Part of a water cannon's flow, 19 L/s, has to leave the main outlet pipe at a right angle and go up to the foam nozzles. The outlet pipe is stainless, 70 mm outside, with a 53 mm opening in its side. Measured from that pipe's axis, a socket bored to suit the branch begins at 63.5 mm and has its floor at 73.5 mm. The nozzles push back with 750 N, 174.5 mm from the same axis, and the water stands at 8 bar. Twenty are needed a year.

Standard pipe of 60.3 × 3 mm suits both ends. Its 54.3 mm bore is just wider than the opening, so the branch's own end does not stand in the flow, and 19 L/s run at 8.2 m/s. Its outside is narrower than the 70 mm pipe, so a saddle can wrap round that pipe and be welded all the way.

The far end is cut square at 73.5 mm and stands on the socket's floor, 10 mm deep, which sets the height before welding. At the crown of the outlet pipe the recoil bends the branch with 750 N × 139.5 mm = 105 N m, only 14 MPa in this section.

It is sawn from 304 pipe, like the pipe it is welded to, and the saddle is milled with a 70 mm curve.

The model, in build123d:

```python
"""Branch pipe."""

import math
from build123d import *

HORN = (70, 3)
HORN_L = 236
HORN_LEAN = 14.5
JET_V = HORN_L * math.cos(math.radians(HORN_LEAN))
BRANCH = (60.3, 3)
SOCKET_V = (292, 325)


def drill(holes):
    """Cuts the holes out of the part in hand; threads stand at their major diameter."""
    cutters = []
    for hole in holes:
        start, lead = Plane(hole.at, z_dir=hole.along), 2
        cutters.append(Solid.make_cylinder(hole.d / 2, (hole.thread or hole.depth) + lead, start.offset(-lead)))
        if 0 < hole.thread < hole.depth:
            cutters.append(Solid.make_cylinder((hole.d - hole.pitch) / 2, hole.depth - hole.thread, start.offset(hole.thread)))
        if hole.sink:
            cutters.append(Solid.make_cone(hole.sink / 2, 0, hole.sink / 2, start))
    add(cutters, mode=Mode.SUBTRACT)


def stepped(start, outside, inside=(), edge=0.5):
    """Half section of a round piece along Z. Steps are (diameter, up to z), or (diameter, up to z, diameter there) for a cone. Square edges are chamfered."""
    def flank(steps):
        ends = [start, *(step[1] for step in steps)]
        return [p for z, (d, to, *last) in zip(ends, steps) for p in (Vector(d / 2, z), Vector((last[0] if last else d) / 2, to))]

    rim = flank(outside) + flank(inside or [(0, outside[-1][1])])[::-1]
    rim = [p for p, q in zip(rim, rim[1:] + rim[:1]) if (p - q).length > 1e-6]
    corners = []
    for a, p, b in zip(rim[-1:] + rim, rim, rim[1:] + rim[:1]):
        into, out = p - a, b - p
        sharp = edge and p.X > 0 and into.normalized().cross(out.normalized()).Z > 0.99 and min(into.length, out.length) > 2.4 * edge
        corners += [p - into.normalized() * edge, p + out.normalized() * edge] if sharp else [p]
    with BuildSketch(Plane.XZ) as section:
        Polygon(*[(p.X, p.Y) for p in corners], align=None)
    return section.sketch


def pipe(size, start, end, holes=(), cope=None, mitre=0):
    """A pipe along Z. cope: (diameter, offset in X) of the run along Y through z = 0 that it stands on. mitre: its cut at z = start."""
    with BuildPart() as tube:
        revolve(stepped(start - size[0] * bool(mitre), [(size[0], end)], [(size[0] - 2 * size[1], end)], 0), Axis.Z)
        if mitre:
            split(bisect_by=mitre_plane(start, mitre))
        if cope:
            with Locations((cope[1], 0, 0)):
                Cylinder(cope[0] / 2, 2 * size[0], rotation=(90, 0, 0), mode=Mode.SUBTRACT)
        if holes:
            drill(holes)
    return tube.part


def mitre_plane(z, angle):
    return Plane((0, 0, z), z_dir=(-math.sin(math.radians(angle)), 0, math.cos(math.radians(angle))))


def coped(size, start, end, run, holes=()):
    return pipe(size, start, end, holes, run)


BRANCH_PIPE = (BRANCH, 17, SOCKET_V[0] + 10 - JET_V, (HORN[0], 0))

result = coped(*BRANCH_PIPE)
```
